A gripper holds raw, oily steel blanks of 88 to 98 mm diameter between three fingers. This is the replaceable piece that touches the blank; 1,800 are needed a year.

- Seat: a slot in the finger, 12.8 mm wide and 6 mm deep, with a flat floor.
- Two pieces sit one above the other in the slot, 12.7 mm apart from centre to centre.
- The gripping face lies 9.5 mm from the slot's floor.
- An M5 screw comes through the floor at the piece's centre and reaches 5 mm in.
- Load: up to 1.7 kN on one piece, square to its face or sideways.
- Friction on the blank must reach 0.11; smooth oily steel gives about 0.1.
- Marks on the blank are allowed.

A smooth face just misses the friction asked for, and marks are allowed, so the face gets teeth. Four 90° grooves each way, 1.1 mm deep, leave blunt pyramids with flats up to 1 mm wide. The grooves also give oil somewhere to go.

The block is 12.7 mm square, so two fill their pitch and the slot's sides stop them turning. One screw is then enough. At 9.5 mm thick it stands 3.5 mm out of the slot.

O1 tool steel takes a hard edge. Only the toothed end is hardened, so the thread in the back stays tough. The M5 thread is 6.2 mm deep for the screw's 5 mm. The core hole stops at 7.4 mm, 1 mm short of the grooves' bottoms.

The pads are milled from bar, and the grooves can be cut across a whole row of blanks at once. The back is ground and its edges are broken by 0.3 mm, so it sits flat in the slot.

CAD program (build123d, mm):

```python
"""Pad."""

from build123d import *

EDGE = 0.3
PAD_W = 12.7
PAD_GROOVES = 4
PAD_TOOTH = 1.1
PAD_T = 9.5
PAD_SCREW_D = 5
PAD_THREAD = 6.2
PAD_DRILL = 4.2
PAD_DRILLED = 7.4
FROM_BASE = (Align.CENTER, Align.CENTER, Align.MIN)
UNDERSIDE = Plane.XY.rotated((180, 0, 0))

with BuildPart() as pad:
    Box(PAD_W, PAD_W, PAD_T, align=FROM_BASE)
    chamfer(pad.faces().sort_by(Axis.Z)[0].edges(), EDGE)
    # Crossed 90 degree grooves leave pyramid teeth
    for plane in (Plane.XZ, Plane.YZ):
        with BuildSketch(plane):
            with Locations((0, PAD_T)):
                with GridLocations(PAD_W / PAD_GROOVES, 0, PAD_GROOVES, 1):
                    RegularPolygon(PAD_TOOTH, 4)
        extrude(amount=PAD_W, both=True, mode=Mode.SUBTRACT)
    with Locations(UNDERSIDE):
        CounterSinkHole(PAD_SCREW_D / 2, PAD_SCREW_D / 2 + EDGE / 2, PAD_THREAD, 90)
        Hole(PAD_DRILL / 2, PAD_DRILLED)

result = pad.part
```
